A small servo in a robot's forearm drives the wrist by a toothed belt. It needs a mount on which it can be moved to tension that belt.

Datum is the motor's shaft, x along the belt toward the wrist. The motor is 40 square, weighs 0.6 kg, and has a 30 mm pilot, 2.5 high, and four 3.4 mm flange holes on 46. Its pinion, 26 across the flanges, is already fitted. The motor hangs through a window 54 long and 46 wide in a 7 mm aluminium wall, its flange level with the wall's outer face. That face has M4 threads at (−33, ±14) and (33, 0). Room across is 52. The belt starts 14.5 mm above the wall; at x 33 its two runs are 26 apart.

Travel wanted: ±2 mm. Belt pull is about 30 N at rated torque. Sixty arms a year, one mount in each.

The mount is a flat plate, 84 × 48 × 5, that lies on the wall's outer face and bridges the window. The motor bolts up from beneath through its flange into four M3 threads in the plate, so no screw heads lie under the belt there.

The 30 mm hole for the pilot goes right through. The pinion is 26 across and passes it, so motor and pinion are put together on the bench first.

Three slots, each 8.5 × 4.5, let the plate slide ±2 mm on its M4 screws. Two lie behind the pinion. The third lies in front, midway between the belt's runs, where a key reaches it with the belt in place. Three points also can't rock.

Thirty newtons are nothing for 5 mm of 6061-T6; the thickness is there for the threads. The plate is milled, because the pilot's bore sets the shaft's position and needs a close fit.

The part in FreeCAD (millimetres):

```python
"""Bend motor plate."""

import math
import FreeCAD as App
import Part
from FreeCAD import Vector


def polar(radius, angle, at=(0, 0)):
    return at[0] + radius * math.cos(math.radians(angle)), at[1] + radius * math.sin(math.radians(angle))


def ring(circle, count, first=0, at=(0, 0)):
    return [polar(circle / 2, first + 360 * k / count, at) for k in range(count)]


CLEARANCE = {3: 3.4, 4: 4.5, 5: 5.5, 6: 6.6, 8: 9, 10: 11}
LEAD_IN = 0.5
BEND_MOTOR = {"pilot": 30, "circle": 46, "screw": 3}


def motor_holes(motor, at=(0, 0)):
    return ring(motor["circle"], 4, 45, at)


SLOT_TRAVEL = 4
BEND_PLATE = (84, 48, 5)
BEND_PLATE_SLOTS = [(-33, -14), (-33, 14), (33, 0)]


def panel(width, height, thick, radius):
    box = Part.makeBox(width, height, thick, Vector(-width / 2, -height / 2, 0))
    corners = [e for e in box.Edges if abs(e.BoundBox.ZLength - thick) < 0.01]
    return box.makeFillet(radius, corners)


def oblong(length, width, thick, at=(0, 0)):
    x, y = at
    r = width / 2
    c = length / 2 - r
    a, b = Vector(x - c, y - r, 0), Vector(x + c, y - r, 0)
    d, e = Vector(x + c, y + r, 0), Vector(x - c, y + r, 0)
    wire = Part.Wire([
        Part.LineSegment(a, b).toShape(),
        Part.Arc(b, Vector(x + c + r, y, 0), d).toShape(),
        Part.LineSegment(d, e).toShape(),
        Part.Arc(e, Vector(x - c - r, y, 0), a).toShape(),
    ])
    return Part.Face(wire).extrude(Vector(0, 0, thick))


def seat(shape, diameter, depth):
    """A bored seat with its lead-in."""
    shape = shape.cut(Part.makeCylinder(diameter / 2, depth))
    return shape.cut(Part.makeCone(diameter / 2 + LEAD_IN, diameter / 2, LEAD_IN))


def tapped(shape, places, size, depth):
    """A thread at its major diameter."""
    return shape.cut([Part.makeCylinder(size / 2, depth, Vector(x, y, 0)) for x, y in places])


length, width, thick = BEND_PLATE
plate = panel(length, width, thick, 4)
plate = seat(plate, BEND_MOTOR["pilot"], thick)
plate = tapped(plate, motor_holes(BEND_MOTOR), BEND_MOTOR["screw"], thick)
for at in BEND_PLATE_SLOTS:
    plate = plate.cut(oblong(CLEARANCE[4] + SLOT_TRAVEL, CLEARANCE[4], thick, at))

result = plate.removeSplitter()
Part.show(result)
```
